Design the piece that fixes a robot hand's wrist tube to the arm. It stays on the arm when the hand comes off.

Angles are about the common axis; heights count from the tube's end face.

- Arm, below: ISO 9409-1-31.5-4-M5. Four M5 threads on a 31.5 mm circle at 0°, 90°, 180° and 270°, a 20 mm pilot recess, and a 5 mm dowel on the same circle at 225°.
- Tube, above: 51 mm outside, bored 43 mm for the first 11.5 mm. Three countersunk holes for M4 × 10 screws lie at height 5.6, at 45°, 150° and 300°. A 2 mm dowel hole, 3.5 deep, lies in its end at radius 23.5, 225°.

A knock on the hand bends this joint with up to 13 N m. It must fit one way round only. Quantity: 200 a year, used indoors.

The arm's bolts end up inside the tube, so the flange goes on the arm first and the tube is then screwed to it from outside. That needs a plug with radial threads and axial bolts in the same disc.

The plug is 42.94 mm across and 9 mm high. Counterbores of 9.5 mm sink the M5 heads and leave 5.5 mm of metal under them. They come within 1 mm of the plug's skin, so this is about the largest bolt circle that fits the tube. The M4 threads are 7.3 mm long and run in between the bolts. At 150° and 300° about 1.1 mm is left between thread and counterbore.

A rim 2.5 mm thick carries the tube's end and holds the small dowel, pressed in. A pilot of 19.98 mm centres the flange on the arm. It is round work in 6061, turned from both sides and then drilled, and anodised black.

CAD program (build123d, mm):

```python
"""Arm flange. ISO 9409-1-31.5-4-M5. It is bolted to the arm and stays there; the tube goes over it, on its dowel, and is screwed from outside"""

import math
from build123d import *

PIN_D = 2
TIGHT = -0.02
CLEAR = {1.6: 1.8, 2: 2.4, 2.2: 2.5, 3: 3.4, 4: 4.5, 5: 5.5}
PITCH = {1.6: 0.35, 2: 0.4, 3: 0.5, 4: 0.7}
DOWEL_SEAT = 2.5  # locating dowels are pressed in so far, and stand out as far
TUBE_D = 51
TUBE_SCREW_ANGLES = (-73, 47, 167)
FOOT_BORE = 43
FLANGE_T = DOWEL_SEAT
FLANGE_PLUG = 9
PLUG_D = FOOT_BORE - 0.06
FLANGE_SCREW_Z, FLANGE_SCREW_ANGLES, FLANGE_THREAD_L = 5.6, (45, 150, 300), 7.3  # uneven: they lie between the arm's bolts, and fit one way only
ARM_PCD, ARM_PILOT_D, ARM_PILOT_L, ARM_DOWEL, ARM_HEAD_D, ARM_GRIP = 31.5, 19.98, 2.5, 5, 9.5, 5.5  # ISO 9409-1-31.5-4-M5


def polar(r, degrees):
    return r * math.cos(math.radians(degrees)), r * math.sin(math.radians(degrees))


def facing(origin, way):
    """A place whose z points that way."""
    return Plane(origin, z_dir=way).location


def radial(z, r, angles=TUBE_SCREW_ANGLES):
    """Places round the tube, z pointing outward."""
    return [facing((*polar(r, angle), z), (*polar(1, angle), 0)) for angle in angles]


def turned(profile):
    """A solid of revolution about z through (diameter, z)."""
    with BuildPart(mode=Mode.PRIVATE) as body:
        with BuildSketch(Plane.XZ):
            Polygon(*[(d / 2, z) for d, z in profile], align=None)
        revolve(axis=Axis.Z)
    return body.part


def tapped(d, depth):
    """A blind tapped hole down from z = 0, with its drill's run-out and point."""
    core, drilled = d - PITCH[d], depth + 2 * PITCH[d]
    return turned([(0, 0), (d, 0), (d, -depth), (core, -depth), (core, -drilled), (0, -drilled - 0.3 * core)])


ARM_SCREWS, ARM_DOWEL_ANGLE = [polar(ARM_PCD / 2, 90 * k) for k in range(4)], 225
ARM_DOWEL_AT, FLANGE_DOWEL = polar(ARM_PCD / 2, ARM_DOWEL_ANGLE), polar((TUBE_D + FOOT_BORE) / 4, ARM_DOWEL_ANGLE)  # the second clocks the tube on the flange
ARM_FLANGE_PROFILE = [(0, FLANGE_PLUG), (PLUG_D - 1, FLANGE_PLUG), (PLUG_D, FLANGE_PLUG - 0.5), (PLUG_D, 0), (TUBE_D, 0), (TUBE_D, 0.4 - FLANGE_T), (TUBE_D - 0.8, -FLANGE_T), (ARM_PILOT_D, -FLANGE_T),
                      (ARM_PILOT_D, 0.5 - FLANGE_T - ARM_PILOT_L), (ARM_PILOT_D - 1, -FLANGE_T - ARM_PILOT_L), (0, -FLANGE_T - ARM_PILOT_L)]

with BuildPart() as flange:
    add(turned(ARM_FLANGE_PROFILE))
    with Locations(*[(x, y, FLANGE_PLUG) for x, y in ARM_SCREWS]):
        CounterBoreHole(CLEAR[5] / 2, ARM_HEAD_D / 2, FLANGE_PLUG + FLANGE_T - ARM_GRIP)
    with Locations(ARM_DOWEL_AT):
        Hole(ARM_DOWEL / 2)
    with Locations(FLANGE_DOWEL):
        Hole((PIN_D + TIGHT) / 2)
    with Locations(*radial(FLANGE_SCREW_Z, PLUG_D / 2, FLANGE_SCREW_ANGLES)):
        add(tapped(4, FLANGE_THREAD_L), mode=Mode.SUBTRACT)

result = flange.part
```
